This piece forms the mating face of a watertight 63 A plug and joins its contact insert to its hood. Depths run back from the socket-side rim.

- Socket: shroud 69.5 mm outside, 61.5 mm inside at its 67 mm deep floor; key 6 mm wide, 16 mm long, to radius 40.75 mm.
- Face seal, moulded on: 69.5 to 84.6 mm across, backed at 74.5 mm.
- Insert, from behind: 56.6 mm across at the floor, 60.5 mm from its stop at 69.5 mm, 61.1 mm at 100 mm, where a 64 mm shoulder starts; slot 2.7 mm wide in line with the key. Two hooks, 8.4 mm wide, at ±108° from the key, catch at 93 mm.
- Hood: seats at 78 mm; internal thread 68 x 3 mm from 89 mm; bore 69 mm over an O-ring 64 x 2.5 mm at 82.2 mm.
- Lock bar, 6 mm wide, at radius 38 mm, enters 2.3 mm from behind, 90° anticlockwise from the key as seen from the socket; this angle varies by 30° either way.
- Coupling ring pushes forward at 78 mm, outside radius 41.3 mm; its lugs, 25 mm wide and 86 mm apart, pass from behind. Ribs inside it, 90.5 mm across, centre it on this piece.
- 275 N axially; 400 V, V-0, outdoors.
- 40,000 a year.

One piece has to align socket, insert and hood, so I mould it in flame-retardant PA6. Cores from both ends form the bores, and two side slides form the outside with its thread.

The shroud's wall grows from 3.4 mm at the rim to 4 mm at the floor, which gives the core its draft. The key is hollowed from both sides to a 2 mm web, so that it does not sink.

A flange 90 mm across and 3.5 mm thick backs the seal and takes the ring's push. Two gaps in it let the lugs through. Five notches, 7 mm wide and 10 mm apart, cover about 32° either way, so the lock bar finds one close to where the hood comes tight.

The O-ring's groove is 65.3 mm across: it stretches the ring by 2% and leaves 2 mm of neck beneath. The thread engages over 10.5 mm, ample for 275 N. A ledge stops the insert, a 2.4 mm rib keys it, and two windows, 9 x 4 mm, hold the hooks.

The model, in FreeCAD:

```python
"""Front part."""

import FreeCAD as App
import Part
from FreeCAD import Vector
from math import cos, radians, tan

DRAFT = 0.6
SHROUD_R, SHROUD_BORE_R, FLOOR_Z = 34.75, 30.75, -67
KEY_W, KEY_L, KEY_R = 6, 16, 40.75
PANEL_W, PANEL_L, PANEL_Z, PANEL_DEPTH = 17, 56, -34.5, 0.5
FLANGE_R, FLANGE_Z, FLANGE_T, PASS_R, PASS_FLAT = 45, -74.5, 3.5, 42.7, 40.8
NECK_R = 34
NECK_THREAD_Z = -86
NECK_END = -99.5
NECK_BORE_R, LEDGE_R, LEDGE_T, LAND_R = 30.5, 28.5, 2.5, 34.3
NECK_BORE = [(NECK_BORE_R + 0.3, NECK_END), (NECK_BORE_R, FLOOR_Z - LEDGE_T)]
ORING_CORD = 2.5
ORING_R = 32.65
ORING_Z = -82.2
GROOVE_W = 3.4
WINDOW_W, WINDOW_H, WINDOW_Z, INDEX_W = 9, 4, -91.4, 2.4
FLANGE_NOTCHES, NOTCH_PITCH = 5, 10
RING_BORE_R = 49
HOOD_Z = FLANGE_Z - FLANGE_T
BOLT_W = 6
HOOD_SLIDE_R = 38
COVER_R = 29.9
LEG_ANGLE = 108
LEG_L = 23
LEG_BACK = [(COVER_R, 0), (30.7, LEG_L), (31.5, LEG_L)]


def turned(*section):
    """A solid of revolution about z."""
    points = [Vector(r, 0, z) for r, z in section]
    face = Part.Face(Part.makePolygon(points + points[:1]))
    return face.revolve(Vector(0, 0, 0), Vector(0, 0, 1), 360)


def tube(r0, r1, z0, z1):
    """A tube about z, from z0 up to z1."""
    base = Vector(0, 0, z0)
    return Part.makeCylinder(r1, z1 - z0, base).cut(Part.makeCylinder(r0, z1 - z0, base))


def block(length, width, height, x, y, z):
    """A box centred on a point."""
    return Part.makeBox(length, width, height, Vector(x - length / 2, y - width / 2, z - height / 2))


def rib(r0, r1, width, z, height):
    """A drafted radial rib that hangs from the level z."""
    inset = height * tan(radians(DRAFT))
    body = Part.makeWedge(r0, 0, -width / 2, -width / 2 + inset, r0 + inset,
                          r1, height, width / 2, width / 2 - inset, r1 - inset)
    body.rotate(Vector(0, 0, 0), Vector(1, 0, 0), -90)
    body.translate(Vector(0, 0, z))
    return body


def make_front_part():
    front = turned((SHROUD_BORE_R + 0.6, 0), (SHROUD_R, 0), (SHROUD_R, FLANGE_Z), (FLANGE_R, FLANGE_Z), (FLANGE_R, HOOD_Z),
                   (LAND_R, HOOD_Z), (LAND_R, NECK_THREAD_Z + 1.5), (NECK_R, NECK_THREAD_Z + 1), (NECK_R, NECK_END),
                   *NECK_BORE, (LEDGE_R, FLOOR_Z - LEDGE_T),
                   (LEDGE_R, FLOOR_Z), (SHROUD_BORE_R, FLOOR_Z))
    front = front.makeFillet(0.8, [e for e in front.Edges if e.CenterOfMass.z > -0.01])
    front = front.cut(tube(ORING_R, ORING_R + 2 * ORING_CORD, ORING_Z - GROOVE_W / 2, ORING_Z + GROOVE_W / 2))

    # key, cored from both sides
    key_x = SHROUD_R - 1.5
    key = Part.makeBox(KEY_R - key_x, KEY_W, KEY_L, Vector(key_x, -KEY_W / 2, -KEY_L))
    key = key.makeFillet(2.5, [e for e in key.Edges
                               if e.CenterOfMass.x > KEY_R - 0.01 and abs(e.Length - KEY_L) < 0.01])
    front = front.fuse(key).removeSplitter()
    for side in (1, -1):
        front = front.cut(block(2.6, 4, KEY_L - 4, SHROUD_R + 2.2, side * KEY_W / 2, -KEY_L / 2))

    # sunk label panel
    panel = block(PANEL_W, FLANGE_R, PANEL_L, 0, -FLANGE_R / 2, PANEL_Z)
    panel = panel.makeFillet(2, [e for e in panel.Edges if abs(e.Length - FLANGE_R) < 0.01])
    front = front.cut(panel.common(tube(SHROUD_R - PANEL_DEPTH, KEY_R, FLOOR_Z, 0)))

    # gaps in the flange pass the ring's lugs, and their flats lead its ribs back onto the rim
    rim = tube(PASS_R, RING_BORE_R, ORING_Z, FLOOR_Z)
    for y in (PASS_FLAT + 5, -PASS_FLAT - 5):
        front = front.cut(block(2 * FLANGE_R, 10, -2 * NECK_END, 0, y, 0).common(rim))

    # a row of notches, so that the lock bar finds one where the hood is tight
    rim = tube(HOOD_SLIDE_R - 0.4, RING_BORE_R, ORING_Z, FLOOR_Z)
    for i in range(FLANGE_NOTCHES):
        x = (i - (FLANGE_NOTCHES - 1) / 2) * NOTCH_PITCH
        front = front.cut(block(BOLT_W + 1, HOOD_SLIDE_R, 5, x, HOOD_SLIDE_R, HOOD_Z).common(rim))

    # windows for the insert's hooks, rib that keys the insert
    front = front.cut(block(WINDOW_W, 3 * NECK_R, WINDOW_H,
                            LEG_BACK[1][0] * cos(radians(LEG_ANGLE)), 0, WINDOW_Z))
    front = front.fuse(rib(LEDGE_R + 0.3, NECK_BORE_R + 1, INDEX_W, FLOOR_Z - LEDGE_T, 12))
    return front.removeSplitter()


result = make_front_part()
Part.show(result)
```
